This pinion drives the output gear of a micro servo and holds an overload clutch together. Take the underside of the clutch's ring as z 0.

The ring has a 1.9 mm bore through its 2.3 mm height, opening to 2.4 mm over the lowest 0.25 mm. It must turn with the pinion and never move along it: the gap above the ring sets the clutch's torque. Two disc springs with 3.2 mm holes push up at z 2.3 with 17 N, and the pinion is their stop.

It turns on a fixed 1.2 mm pin. The output gear is brass, with 30 teeth, module 0.3, 20°, centre 6.0 mm away, z 2.55 to 4.65. The ratio is 30 to 9. The case begins at z 4.81. Below the ring another gear turns on the same pin, and reaches up to z -0.08.

A forced horn puts 87 mN m through it, and 69 N on a tooth. Greased. 500,000 a year.

The teeth want a strong metal and the fastening wants a ductile one. Cold-drawn 304 gives both: about 400 MPa yield against an estimated 240 MPa at the tooth's root, and enough stretch to be staked.

Nine teeth of module 0.3 with 0.5 profile shift stand 3.55 mm over the tips. That is wider than the springs' 3.2 mm holes, so the teeth's lower ends are the springs' stop. The same ends butt on the ring at z 2.3, which sets the springs' height without adjustment.

Below them is a knurled shank of 1.94 mm, 0.04 mm tight in the ring. It is thinner than the 2.25 mm tooth roots, so the hob can run out. Once the clutch is stacked, a cone punch spreads the shank's end to 2.4 mm into the ring's countersink, a stretch of 24 %. The 1.23 mm bore runs on the pin. The face is 2.43 mm and ends 0.08 mm short of the case.

The model, in CadQuery:

```python
"""Third pinion, drawn as staked. Its z 0 is where the teeth butt on the ring, at z 2.3 in the brief; up is the same."""

import math
import cadquery as cq

UPPER_SEAM = 16.5
SMALL_LEAD_IN = 0.15
MODULE, TEETH = 0.3, 9
PRESSURE_ANGLE, SHIFT = 20, 0.5  # the pinion's profile shift
TIP_RELIEF = 0.08
END_PLAY, WHEEL_GAP, PAD_HIGH = 0.08, 0.25, 0.1
RUNNING_PLAY = 0.03
PRESS = 0.04
PIN_D = 1.2
GEAR_1_Z, GEAR_1_FACE = UPPER_SEAM + PAD_HIGH + END_PLAY, 0.9
GEAR_2_Z, GEAR_2_FACE = GEAR_1_Z + GEAR_1_FACE + WHEEL_GAP, 1.2
GEAR_3_Z = GEAR_2_Z + GEAR_2_FACE + WHEEL_GAP
CLUTCH_HIGH = 2.3
SHANK_BORE = 1.9  # of the clutch's ring, for the knurled shank
SHANK_D = SHANK_BORE + PRESS
OUTPUT_Z, OUTPUT_FACE = GEAR_3_Z + CLUTCH_HIGH + WHEEL_GAP, 2.1
PIN_SOCKET_Z = OUTPUT_Z + OUTPUT_FACE + 2 * END_PLAY
THIRD_PINION_Z = GEAR_3_Z + CLUTCH_HIGH
THIRD_PINION_FACE = PIN_SOCKET_Z - END_PLAY - THIRD_PINION_Z
STAKE, STAKE_MOUTH_D = 0.25, 1.85
PINION_TIP_D = round(MODULE * (TEETH + 2 + 2 * (SHIFT - TIP_RELIEF)), 2)
BORE_D = PIN_D + RUNNING_PLAY


def polar(radius, angle):
    return radius * math.cos(angle), radius * math.sin(angle)


def gear_outline(module, teeth, shift, tip_d):
    """Involute teeth with round roots; the first tooth points along +x."""
    pressure = math.radians(PRESSURE_ANGLE)
    pitch_r, tip_r = module * teeth / 2, tip_d / 2
    base_r, root_r = pitch_r * math.cos(pressure), pitch_r - module * (1.25 - shift)
    thickness = module * (math.pi / 2 + 2 * shift * math.tan(pressure))

    def half_angle(radius):
        roll = math.acos(min(base_r / radius, 1))
        return thickness / (2 * pitch_r) + math.tan(pressure) - pressure - math.tan(roll) + roll

    foot_r = root_r + module * 0.25
    radii = [foot_r + (tip_r - foot_r) * k / 4 for k in range(5)]
    pitch = 2 * math.pi / teeth
    outline = cq.Workplane("XY").moveTo(*polar(foot_r, -half_angle(foot_r)))
    for k in range(teeth):
        middle = k * pitch
        rising = [polar(r, middle - half_angle(r)) for r in radii]
        falling = [polar(r, middle + half_angle(r)) for r in reversed(radii)]
        outline = (
            outline.spline(rising[1:], includeCurrent=True)
            .threePointArc(polar(tip_r, middle), falling[0])
            .spline(falling[1:], includeCurrent=True)
            .threePointArc(polar(root_r, middle + pitch / 2), polar(foot_r, middle + pitch - half_angle(foot_r)))
        )
    return outline.close()


# The teeth, with a lead-in at their top
blank = (
    cq.Workplane("XY")
    .circle(PINION_TIP_D / 2 + 0.05)
    .extrude(THIRD_PINION_FACE)
    .faces(">Z")
    .chamfer(SMALL_LEAD_IN + 0.05)
)
teeth = gear_outline(MODULE, TEETH, SHIFT, PINION_TIP_D).extrude(THIRD_PINION_FACE).intersect(blank)

# The knurled shank stays under the teeth's roots, for the hob to run out; its end is staked outward
shank = (
    cq.Workplane("XZ")
    .polyline([
        (0, 0),
        (SHANK_D / 2, 0),
        (SHANK_D / 2, -CLUTCH_HIGH + STAKE - PRESS / 2),
        (SHANK_BORE / 2 + STAKE, -CLUTCH_HIGH),
        (0, -CLUTCH_HIGH),
    ])
    .close()
    .revolve(360, (0, 0), (0, 1))
)

# The bore runs on the pin and opens into the stake's mouth
pinion = teeth.union(shank).faces("<Z").workplane(origin=(0, 0, 0)).hole(BORE_D)
pinion = (
    pinion.faces("<Z")
    .edges(cq.selectors.RadiusNthSelector(0))
    .chamfer((STAKE_MOUTH_D - BORE_D) / 2)
)

result = pinion
```
